Rear half of a toy robot's forearm, which joins an elbow knuckle to a claw. The datum is the elbow's axis on the arm's centre line; sizes run down, outward and back from the parting plane.
- Front half: meets it at the parting plane. It has two spigots, 3.8 mm across and 1.3 proud, with 1.85 mm bores, at 20.5 down, 1 outward and at 49.5 down, 4 outward.
- Knuckle: a neck 11.1 mm wide and 6 deep, between shoulders 10.9 and 12.7 down.
- Claw: a neck 11 mm wide and 5.5 deep, centred 3.4 outward, between shoulders 59.05 and 60.9 down.
- Neither may come out or turn. A child can push with 10 N at the claw's tip, 101 mm down.
- The thigh passes 20 mm inward.
- It should look armoured, in one bright colour without paint. 100,000 a year.

Both necks have shoulders, so the end walls of the shell can do the holding. Each wall is 1.6 mm thick and drops between its pair of shoulders through a notch: 11.3 mm wide and 6.1 deep for the knuckle, 11.2 and 5.6 for the claw. With 0.1 mm a side neither neck can turn, and 45° lead-ins help the halves to close. No extra fixings are needed.

Two screws go in from behind, where they show least. Each head sits in a 4.8 mm well, 2.6 mm behind the parting, so an 8 mm screw reaches 5.4 mm past the parting and, with the 1.3 mm spigot, bites 6.7 mm into the front half. Sockets of 4 mm take the spigots and line up the halves.

The shell is yellow ABS, injection moulded, tough and coloured right through. Its armour is raised panels up to 3 mm high that draw straight back with the mould. Left solid, the wall would be 4.6 mm thick behind the 3 mm panel and 3.6 mm behind the 2 mm one, and both would sink. So the core follows the panels of 1 mm and more, 1.6 mm under their faces and 1.6 mm inside their free edges; where two panels meet, it runs on from one to the other. The 3 mm panel lies along the inner side and narrows to an edge about 14 mm back. A pocket 6 mm deep would still leave 3.6 mm past its end, so this one goes back 7.3 mm at the bottom and 8.9 mm at the top, as far as the step at the panel's edge allows. What is left there is about 2.5 mm thick, over half as much again as the wall, and may still sink a little. The 2 mm panel ends in three bars on the outer side, each about 3.5 mm wide, which is too narrow for a core of its own. The slots between them are therefore only 0.5 mm deep; the core runs on under bars and slots alike, and leaves 1.1 mm under the slots, as it does under the seams in the 1 mm panel. The slots cross the parting, so the front half's designer is asked to make them 0.5 mm deep there too; at 2 mm they would leave gaps of 0.4 mm into the shell.

The model, in FreeCAD:

```python
"""Left forearm back. x points outward from the arm's centre line, y back from the parting plane and z up; the elbow's axis is at z = 150.5."""

import FreeCAD as App
import Part
from FreeCAD import Vector
from math import atan2, copysign, cos, hypot, radians, sin, tan


def box(u0, u1, v0, v1):
    return [(u0, v0), (u1, v0), (u1, v1), (u0, v1)]


WALL = 1.6
DRAFT, RIB_DRAFT, BOSS_DRAFT = 1, 0.6, 0.55
SEAM, SEAM_WIDTH = 0.4, 0.7
SLIP = 0.1
LEAD_IN = 0.4  # at 45 degrees, on the mouths of seats and slots
DEEP = 36  # beyond the shell's depth
SECTIONS = 20
CLEAR_D, WELL_D, WELL_BOSS_D = 2.5, 4.8, 7.2
SPIGOT_D = 3.8
SPIGOT_H = 1.3
SPIGOT_LEAD = 0.3
SCREW_SEAT = 2.6
KNUCKLE_X = (-5.6, 5.5)
KNUCKLE_NECK = 6
FOREARM_TOP = 139.6
CLAW_ARM = ((89.7, -8, 13.4, 10.5, 2.8), (93, -9, 14.4, 11.3, 2.8), (105, -11, 15.3, 13.2, 2.8), (118, -13, 16, 14.8, 2.8), (130, -13.3, 15.2, 15, 2.9),
            (134, -12.2, 13, 14, 3), (FOREARM_TOP, -11.2, 10, 12.3, 3.2))
CLAW_ARM_PLATES = (([(-5.3, 117.8, 6.5), (24, 116.3), (24, 130), (-5.3, 131.8, 6.5)], 2),
                   ([(0.4, 106.8), (10, 106.3), (24, 103), (24, 118), (0.4, 119)], 1.2),
                   ([(-20, 117), (-3.8, 113.3), (-2.3, 121), (-2.3, 133), (-20, 132.6)], 1),
                   ([(-20, 109), (-4.2, 110.9), (-4.4, 115), (-20, 118)], 0.5),
                   ([(-20, 133.6), (-0.6, 133.8), (-0.6, 139), (-20, 139)], 0.6),
                   ([(-20, 115.5), (-12.6, 116.5), (-12, 131), (-20, 128.3)], 3),
                   ([(-20, 90.6), (24, 90.6), (24, 92.6), (-20, 92.6)], 0.5))
CLAW_ARM_SLOTS = ([(24, 119.3), (13.3, 120.5), (13.3, 122), (24, 121)], [(24, 124), (13.3, 125.6), (13.3, 127.3), (24, 126)])  # part the end of the 2 mm panel into bars
# The core behind the panels of 1, 1.2 and 2 mm: a wall inside their free edges, and overlapping where they meet
CLAW_ARM_CORES = (([(-20, 118.6), (-5.1, 115.2), (-4.3, 119.7), (-2, 121.4), (-2, 127.5), (-4, 130), (-4, 131.3), (-20, 131)], 1),
                  ([(2, 108.3), (10.2, 107.9), (24, 104.6), (24, 120), (2, 120.5)], 1.2),
                  ([(-3.7, 119.3, 4.9), (24, 117.9), (24, 128.4), (-3.7, 130.1, 4.9)], 2))
CLAW_ARM_POCKET = [(-1, 118.2), (7.3, 118.4), (8.9, 128.1), (-1, 128.4)]  # (depth, z), behind the 3 mm panel; its floor stays a wall short of the step at the panel's edge
CLAW_ARM_RECESS = [(-10, 109.8), (-3.6, 110.3), (-1.6, 95), (-7.3, 95.3)]
CLAW_ARM_PISTON = [(-8.9, 108.8), (-4.7, 109.2), (-3.3, 98.8), (-7.3, 98.5)]
CLAW_ARM_ROD = [(-6.2, 99), (-4, 99.2), (-3.4, 94.6), (-5.6, 94.4)]
CLAW_ARM_SEAMS = ([(-12, 127), (-5.6, 127)], [(-12, 124), (-5.8, 124)], [(-12, 121.3), (-4.9, 121.3)], [(-9.5, 107.3), (-4, 107.8)])
CLAW_ARM_SCREWS = ((1, 130), (4, 101))
CLAW_X = 3.4
WRIST_HALF = 5.5


def blend(rows, z):
    """The row at height z, on curves that pass through all rows and never overshoot them."""
    z = min(max(z, rows[0][0]), rows[-1][0])
    rates = [[(v - u) / (b[0] - a[0]) for u, v in zip(a, b)] for a, b in zip(rows, rows[1:])]
    slopes = [rates[0], *([2 * p * q / (p + q) if p * q > 0 else 0 for p, q in zip(a, b)] for a, b in zip(rates, rates[1:])), rates[-1]]
    k = max(i for i in range(len(rows) - 1) if rows[i][0] <= z)
    h = rows[k + 1][0] - rows[k][0]
    t = (z - rows[k][0]) / h
    return [(1 + 2 * t) * (1 - t) ** 2 * a + t * (1 - t) ** 2 * h * p + t * t * (3 - 2 * t) * b + t * t * (t - 1) * h * q
            for a, b, p, q in zip(rows[k], rows[k + 1], slopes[k], slopes[k + 1])]


def hull(rows, grow=0):
    """The back half of a lofted body, drafted from the parting plane and offset by grow.
    A row is (z, x0, x1, depth, fullness: 2 is an ellipse, 5 nearly square). A room (grow < 0) runs on past the plane."""
    low, high, past = rows[0][0] - grow, rows[-1][0] + grow, 0.3 if grow < 0 else 0
    reach = [(grow * sin(radians(a)), grow * cos(radians(a))) for a in range(-90, 91, 15)]
    outward, inward = (max, min) if grow > 0 else (min, max)
    fine = []
    for z in (low + (high - low) * k / 120 for k in range(121)):
        near = [(blend(rows, z + dz), out) for dz, out in reach]
        fine.append((z, inward(r[1] - out for r, out in near), outward(r[2] + out for r, out in near), outward(r[3] + out for r, out in near), blend(rows, z)[4]))
    steps = [hypot(b[0] - a[0], max(abs(v - u) for u, v in zip(a[1:4], b[1:4]))) for a, b in zip(fine, fine[1:])]
    run = [0]
    for step in steps:
        run.append(run[-1] + step)
    sections = []
    for i in range(SECTIONS):
        s = run[-1] * i / (SECTIONS - 1)
        k = min(sum(r <= s for r in run) - 1, len(steps) - 1)
        z, x0, x1, depth, n = (u + (v - u) * (s - run[k]) / steps[k] for u, v in zip(fine[k], fine[k + 1]))
        full, depth = (8 * 2 ** (-1 / n) - 4) / 3, depth + past
        lean = tan(radians(DRAFT)) * depth * full * min(steps[k] / (fine[1][0] - fine[0][0]), 3)
        tilt = tan(radians(DRAFT)) * (1 - 2 * i / (SECTIONS - 1)) ** 5
        mid, half = (x0 + x1) / 2, (x1 - x0) / 2
        poles = [(half, 0), (half - lean, full * depth), (full * (half - lean), depth)]
        poles += [(-x, d) for x, d in reversed(poles)]
        curve = Part.BSplineCurve()
        curve.buildFromPolesMultsKnots([Vector(mid + x, d - past, z + tilt * d) for x, d in poles], [4, 2, 4], [0, 0.5, 1], False, 3)
        sections.append(Part.Wire([curve.toShape()]))
    skin = Part.makeLoft(sections, False, False, False, 8).Faces[0]
    rims = sorted(skin.Edges, key=lambda e: e.CenterOfMass.y)
    ends = [Part.makeLine(e.Vertexes[0].Point, e.Vertexes[-1].Point) for e in rims[2:]]
    faces = [skin, Part.Face(Part.Wire([rims[0], ends[0], rims[1], ends[1]]))]
    faces += [Part.Face(Part.Wire([e, line])) for e, line in zip(rims[2:], ends)]
    shell = Part.Compound(faces)
    shell.sewShape()
    solid = Part.Solid(shell.Shells[0])
    if not solid.isValid():
        solid.fix(1e-7, 1e-7, 1e-7)
    return solid


def outline(points, y, grow=0):
    """A closed wire in the plane at y through corners (x, z) or (x, z, radius), offset outward by grow."""
    corners = [Vector(p[0], y, p[1]) for p in points]
    turn = copysign(1, sum(a.cross(b).y for a, b in zip(corners, corners[1:] + corners[:1])))
    bends = []
    for k, (point, corner) in enumerate(zip(points, corners)):
        come = (corner - corners[k - 1]).normalize()
        go = (corners[(k + 1) % len(corners)] - corner).normalize()
        bend = atan2(come.cross(go).y, come.dot(go))
        out = Vector(-come.z - go.z, 0, come.x + go.x).normalize() * turn
        corner = corner + out * (grow / cos(bend / 2))
        radius = max(point[2] + grow * copysign(1, bend * turn), 0.05) if len(point) > 2 else 0
        cut = radius * tan(abs(bend) / 2)
        bends.append((corner - come * cut, corner - out * (radius * (1 / cos(bend / 2) - 1) * copysign(1, bend * turn)), corner + go * cut, radius))
    edges = []
    for (start, mid, end, radius), following in zip(bends, bends[1:] + bends[:1]):
        if radius:
            edges.append(Part.Arc(start, mid, end).toShape())
        edges.append(Part.makeLine(end, following[0]))
    return Part.Wire(edges)


def prism(points, start, end, grow=0, draft=RIB_DRAFT):
    """An outline drawn along y from start to end; it tapers by draft, or flares if that is negative."""
    taper = abs(end - start) * tan(radians(draft))
    return Part.makeLoft([outline(points, start, grow), outline(points, end, grow - taper)], True, True)


def post(x, z, d, start, end, draft=0):
    """A round boss or core pin along y, d across at start."""
    foot, way, length = Vector(x, start, z), Vector(0, 1, 0), end - start
    if draft:
        pin = Part.makeCone(d / 2, d / 2 - length * tan(radians(draft)), length, foot, way)
    else:
        pin = Part.makeCylinder(d / 2, length, foot, way)
    pin.rotate(foot, way, -53.13)
    return pin


def flare(points):
    """The lead-in of a seat or slot that opens at the parting."""
    return prism(points, -SLIP, LEAD_IN + SLIP, LEAD_IN + SLIP, 45)


def plate(rows, points, height):
    """A raised plate that follows a lofted surface."""
    return hull(rows, height).common(prism(points, -1, DEEP))


def groove(rows, points, depth=SEAM):
    """The cutter for a seam or recess of even depth in a lofted surface."""
    return prism(points, -0.2, DEEP, draft=-RIB_DRAFT if depth > SEAM else 0).cut(hull(rows, -depth))


def seam(line, width=SEAM_WIDTH):
    """The outline of a narrow strip along a line."""
    (x0, z0), (x1, z1) = line
    scale = width / 2 / hypot(x1 - x0, z1 - z0)
    u, v = (z0 - z1) * scale, (x1 - x0) * scale
    return [(x0 + u, z0 + v), (x1 + u, z1 + v), (x1 - u, z1 - v), (x0 - u, z0 - v)]


def screwed(outside, inside, screws):
    """Hollows the shell and leaves screw bosses, each with a socket and a well for the head. screws: (x, z)."""
    for x, z in screws:
        inside = inside.cut(post(x, z, WELL_BOSS_D, -1, DEEP, -BOSS_DRAFT))
        outside = outside.cut(post(x, z, WELL_D, SCREW_SEAT, DEEP, -BOSS_DRAFT))
    shell = outside.cut(inside)
    socket_d = SPIGOT_D + 2 * SLIP
    for x, z in screws:
        shell = shell.cut(post(x, z, socket_d, -2, SPIGOT_H + SLIP))
        shell = shell.cut(post(x, z, socket_d + 2 * (SPIGOT_LEAD + SLIP), -SLIP, SPIGOT_LEAD + SLIP, 45))  # the socket's lead-in
        shell = shell.cut(post(x, z, CLEAR_D, 0, SCREW_SEAT + 0.5))
    return shell


def knuckle_seat():
    notch = box(KNUCKLE_X[0] - SLIP, KNUCKLE_X[1] + SLIP, FOREARM_TOP - 3, FOREARM_TOP + 1)
    return prism(notch, -1, KNUCKLE_NECK + SLIP, draft=0).fuse(flare(notch))


def wrist_seat(x, z):
    """The notch for the flanged neck of a hand, which the forearm's end wall at height z closes round."""
    notch = box(x - WRIST_HALF - SLIP, x + WRIST_HALF + SLIP, z - 1, z + 3)
    return prism(notch, -1, WRIST_HALF + SLIP).fuse(flare(notch))


outside = hull(CLAW_ARM)
outside = outside.cut(groove(CLAW_ARM, CLAW_ARM_RECESS, 0.55))
outside = outside.cut(groove(CLAW_ARM, seam([(-2.1, 95.5), (-1.8, 92.8)])))
for points, height in (*CLAW_ARM_PLATES, (CLAW_ARM_PISTON, 0.8), (CLAW_ARM_ROD, 0.2)):
    outside = outside.fuse(plate(CLAW_ARM, points, height))
outside = outside.removeSplitter()
for line in CLAW_ARM_SEAMS:
    outside = outside.cut(groove(CLAW_ARM, seam(line), -0.5))
for points in CLAW_ARM_SLOTS:
    outside = outside.cut(prism(points, -0.2, DEEP, draft=-RIB_DRAFT).cut(hull(CLAW_ARM, 1.5)))  # 0.5 deep

inside = hull(CLAW_ARM, -WALL)
for points, height in CLAW_ARM_CORES:
    inside = inside.fuse(hull(CLAW_ARM, height - WALL).common(prism(points, -1, DEEP)))
pocket = [Vector(-20, depth, z) for depth, z in CLAW_ARM_POCKET]
pocket = Part.Face(Part.makePolygon(pocket + pocket[:1])).extrude(Vector(11, 0, 0))
inside = inside.fuse(hull(CLAW_ARM, 3 - WALL).common(pocket))
inside = inside.fuse(knuckle_seat())
inside = inside.fuse(wrist_seat(CLAW_X, CLAW_ARM[0][0]))

result = screwed(outside, inside, CLAW_ARM_SCREWS).removeSplitter()
Part.show(result)
```
